In a crawler's wheel drive, an idler gear turns on a fixed pin that stands out from an aluminium wall. The wall is 9.5 mm thick, with a reamed 12 mm hole through it, and nothing may stand out at its back; measured outward from its face, the gear's 12 x 24 x 6 mm ball bearing lies from 2.7 to 8.7 mm, and a cover at 8.9 mm keeps it from walking off. The gear sits between two others in line, which push it the same way with up to 1,400 N together; the chamber is greased, and 800 pins are needed a year.

The pin is a short cantilever. The load acts at the bearing's middle, 5.7 mm from the wall, so the bending stress at the wall is 1,400 x 5.7 / (pi x 12³ / 32) = 47 MPa. Plain 304 stainless, turned from bar, is ample.

The inner end is 12.03 mm thick and is pressed 9 mm into the hole, so it ends 0.5 mm inside the wall's back. A collar of 15.6 mm seats on the wall and stops the pressing. Its other face, 2.7 mm out, is the bearing's shoulder; it touches the inner ring only.

The outer end is 11.99 mm, a slip fit, so gear and bearing go on by hand. It ends flush with the bearing, since the cover does the retaining. Both ends are chamfered 0.5 mm to lead in.

CAD program (build123d, mm):

```python
"""Idler pin; z runs outward from the crawler's middle, and the wall's face lies at z = 43."""

from build123d import *

HULL_HALF = 43
GEAR_TO = 51.7
SLIP = 0.01  # play of a bearing's other ring: only one ring of each is pressed


class Arc(tuple):
    """(u, v, radius): a profile goes on to this point along an arc."""


def cut_corners(corners):
    points = []
    for before, p, after in zip([corners[-1], *corners], corners, [*corners[1:], corners[0]]):
        if len(p) > 2 and not isinstance(p, Arc):
            points += [tuple(Vector(p[:2]) + (Vector(q[:2]) - Vector(p[:2])).normalized() * p[2])[:2] for q in (before, after)]
        else:
            points.append(p)
    return points


def round_body(profile, arc=360):
    """A profile (r, z) turned about z; a third number chamfers that corner."""
    points = cut_corners(profile)
    with BuildPart() as body:
        with BuildSketch(Plane.XZ):
            with BuildLine():
                for a, b in zip(points, [*points[1:], points[0]]):
                    RadiusArc(a[:2], b[:2], b[2]) if isinstance(b, Arc) else Line(a[:2], b[:2])
            make_face()
        revolve(axis=Axis.Z, revolution_arc=arc)
    return body.part


def turned(profile, places=(Location(),), mode=Mode.ADD):
    body = round_body(profile)
    add([at * body for at in places], mode=mode)


BEARINGS = {6004: (20, 42, 12), 16004: (20, 42, 8), 6902: (15, 28, 7), 6901: (12, 24, 6), 6802: (15, 24, 5), 6803: (17, 26, 5), 6806: (30, 42, 7), 688: (8, 16, 5)}

r = (BEARINGS[6901][0] - SLIP) / 2
with BuildPart() as pin:
    turned([(0, 34), (6.015, 34, 0.5), (6.015, HULL_HALF), (7.8, HULL_HALF), (7.8, GEAR_TO - 6), (r, GEAR_TO - 6), (r, GEAR_TO, 0.5), (0, GEAR_TO)])

result = pin.part
```
